Between the copper and the iron of a motor slot, something must insulate a winding fed from a 325 V chopped bus at about 100 °C. The slot lies between two poles 9.5 mm wide, 30° apart and 98 mm long, and runs from 37 to 48 mm from the motor's axis with 1 mm corners; the pole shoes reach up to 7.7 mm from each pole's centre line. A winding needle must pass the slot's mouth with 2 mm between coils, and the end insulators on the poles are 9.3 mm wide and 4 mm high. After winding, a PET wedge 0.5 mm thick and as long as the liner shuts the mouth from inside the slot; it lies on the liner over both shoes, from 5.75 mm off each pole's centre line. Yearly need: 72,000.

The liner follows the slot's wall all round, 0.35 mm thick, and takes little from the copper. Two edges need care: the slot's ends and the shoes.

At the ends it stands 3 mm out of the iron as a cuff, so a wire has to go over 3.35 mm of insulation before it finds bare metal. That makes it 104 mm long. At the mouth its lips run 8.5 mm from each pole's centre line, 0.8 mm past the widest shoe. They leave an opening of about 2.7 mm for the needle. The lips alone would leave a wire at their edge only 0.35 + 0.8 = 1.2 mm from the shoe, so the mouth needs its wedge: from wire to shoe it is then 2.75 mm under the wedge, 0.35 mm round the lip's edge and 0.8 mm back, 3.9 mm in all.

The section is constant, so I cut ready-formed PET channel to length. No mould is needed, and the piece slides in from one end. The outside corners have the slot's own 1 mm radius, so the liner lies against the iron; the inside ones have that less the wall, 0.65 mm.

CAD program (FreeCAD, mm):

```python
"""Slot liner. It stands out of both ends of the poles as a cuff, and its lips reach past the shoes."""

import math
import FreeCAD as App
import Part
from FreeCAD import Vector

FRAME = 110
STACK_L = 102
SHEET_T, END_SHEETS = 0.5, 4
POLES, POLE_W = 12, 9.5
POLE_PITCH = 360 / POLES
POLE_L = STACK_L - 2 * END_SHEETS * SHEET_T
BORE_D, SHOE_BACK, SLOT_BOTTOM, SLOT_R = 68, 37, 48, 1
SLOT_MIDDLE = (SHOE_BACK + SLOT_BOTTOM) / 2
LINER_T = 0.35
LINER_LIP = 8.5
CUFF_L = 3
LINER_L = POLE_L + 2 * CUFF_L


def turned(point, angle):
    x, y = point
    v = App.Rotation(Vector(0, 0, 1), angle).multVec(Vector(x, y, 0))
    return v.x, v.y


def both_sides(half):
    """Corners (x, y) of half an outline, followed by their mirror images about x."""
    return [*half, *((x, -y) for x, y in reversed(half) if y)]


def under_shoe(x, y):
    """A point in the coordinates of a pole, as seen from the slot beside it."""
    return turned((x, y), -POLE_PITCH / 2)


def shoes_meet(x):
    return x / math.cos(math.radians(POLE_PITCH / 2)), 0


def prism(corners):
    """An outline of corners (x, y), extruded over the length of the liner."""
    points = [Vector(x, y, 0) for x, y in corners]
    return Part.Face(Part.makePolygon(points + points[:1])).extrude(Vector(0, 0, LINER_L))


def slot(inset=0):
    """A winding slot that lies along x."""
    near, side = SHOE_BACK + inset, POLE_W / 2 + inset
    body = prism(both_sides([shoes_meet(near), under_shoe(near, side), under_shoe(FRAME / 2, side)]))
    # The seam of the cylinder is turned away from the slot
    bottom = Part.makeCylinder(SLOT_BOTTOM - inset, LINER_L).rotated(Vector(0, 0, 0), Vector(0, 0, 1), 180)
    body = body.common(bottom).Solids[0]
    corners = [e for e in body.Edges
               if abs(e.CenterOfMass.z - LINER_L / 2) < 0.01 and abs(e.CenterOfMass.y) > SLOT_R]
    return body.makeFillet(SLOT_R - inset, corners)


mouth = prism(both_sides([under_shoe(BORE_D / 2, LINER_LIP), under_shoe(SLOT_MIDDLE, LINER_LIP)]))

result = slot().cut(slot(LINER_T)).cut(mouth)
Part.show(result)
```
